Seal the clear lid of an outdoor terminal box against rain and hosing. The lid is flat underneath and held by four M3 screws. From its edge a skirt hangs 6.5 mm down round the rim, about 0.3 mm clear of it. In the middle of each short side the skirt is cut away, 17.6 mm wide at the lid and 28.5 mm at its lower edge, and water can strike the joint directly. Feet round the screws, 5.2 mm in diameter and 1 mm high, set its distance from the rim.

From the box's centre, x across and y along:
- Rim outside: 45.1 × 74.6 mm, corners about 3.8 mm. Two notches in each long side, centred at y = ±20.25, 12.4 mm wide, reach in to x = ±10.8.
- Screws at (±17.5, ±32), in solid corner bosses.
- Opening inside the rim: x = ±20.3 for y within ±11.8, x = ±8.6 between the notches, x = ±13.1 between the bosses, ending at y = ±35.1.

The wall is only 2.2 mm wide, and a lamp below must stay visible through the lid. The lid is opened for wiring and closed again with the same gasket. 3,000 boxes a year.

The thin plastic lid would bow between its screws over a hard seal. The gasket is closed-cell nitrile sponge, 1.5 mm thick, which the feet let the lid squeeze by a third and no more. It springs back when the box is opened.

It is a frame, die cut in one piece, that follows the rim outside at 45.1 × 74.6 mm. A strip as narrow as the 2.2 mm wall would be hard to handle and to place. The frame is therefore 3.1 mm wide along the walls and overhangs the opening by 0.9 mm. The middle stays open for the lamp.

At the corners it widens over the bosses, with 5.4 mm holes that clear the feet by 0.1 mm all round and locate the gasket. Beside these holes at least 2.3 mm of sponge is left.

CAD program (OpenSCAD, mm):

```openscad
// Lid gasket.

$fn = 96;

BOX_W = 45.5;
BOX_L = 75;
BOX_R = 4;
NOTCH_X = 11;
NOTCH_Y = 20.25;
NOTCH_W = 12;
LID_SCREW_X = 17.5;
LID_SCREW_Y = 32;
GASKET_T = 1.5;
LID_FOOT = 5.2;  // the lid's feet stop the squeeze of the gasket
LID_SCREWS = [for (i = [-1, 1], j = [-1, 1]) [i * LID_SCREW_X, j * LID_SCREW_Y]];
eps = 0.01;

function unit(v) = v / norm(v);

// Arc of radius r that rounds corner p, entered along d and left along e.
function corner_arc(p, d, e, r) =
    let (turn = atan2(cross(d, e), d * e),
         side = sign(turn),
         centre = p - d * r * tan(abs(turn) / 2) + side * r * [-d.y, d.x],
         start = atan2(d.y, d.x) - 90 * side,
         steps = ceil($fn * abs(turn) / 360 - eps))
    [for (i = [0 : steps])
        let (a = start + turn * i / steps)
        centre + r * [cos(a), sin(a)]];

// Polygon from corners [x, y, radius].
module rounded(corners) {
    n = len(corners);
    points = [for (c = corners) [c[0], c[1]]];
    polygon([for (i = [0 : n - 1])
        let (p = points[i],
             d = unit(p - points[(i + n - 1) % n]),
             e = unit(points[(i + 1) % n] - p))
        each corner_arc(p, d, e, corners[i][2])]);
}

module four_quarters(quarter) {
    n = len(quarter);
    half = concat(quarter,
                  [for (i = [n - 1 : -1 : 0]) [-quarter[i][0], quarter[i][1], quarter[i][2]]]);
    rounded(concat(half, [for (c = half) [-c[0], -c[1], c[2]]]));
}

// The outside, with two notches in each long side.
module box_outline(inset) {
    x = BOX_W / 2 - inset;
    waist = NOTCH_X - inset;
    notch = NOTCH_W / 2 + inset;
    r = BOX_R - inset;
    four_quarters([
        [x, NOTCH_Y - notch, r],
        [waist, NOTCH_Y - notch, notch - 1],
        [waist, NOTCH_Y + notch, notch - 1],
        [x, NOTCH_Y + notch, r],
        [x, BOX_L / 2 - inset, r]
    ]);
}

// The inside, which stops short of the four corner bosses.
module box_room(inset) {
    waist = NOTCH_X - inset;
    notch = NOTCH_W / 2 + inset;
    boss = LID_SCREW_X - 2 - inset;
    four_quarters([
        [BOX_W / 2 - inset, NOTCH_Y - notch, 1.6],
        [waist, NOTCH_Y - notch, notch - 1],
        [waist, NOTCH_Y + 4, notch - 1],
        [boss, NOTCH_Y + 8.5, 1.6],
        [boss, BOX_L / 2 - inset, 1.6]
    ]);
}

module gasket() {
    linear_extrude(height = GASKET_T)
        difference() {
            box_outline(0.2);
            box_room(3.3);
            for (p = LID_SCREWS)
                translate(p)
                    circle(r = LID_FOOT / 2 + 0.1);
        }
}

gasket();
```
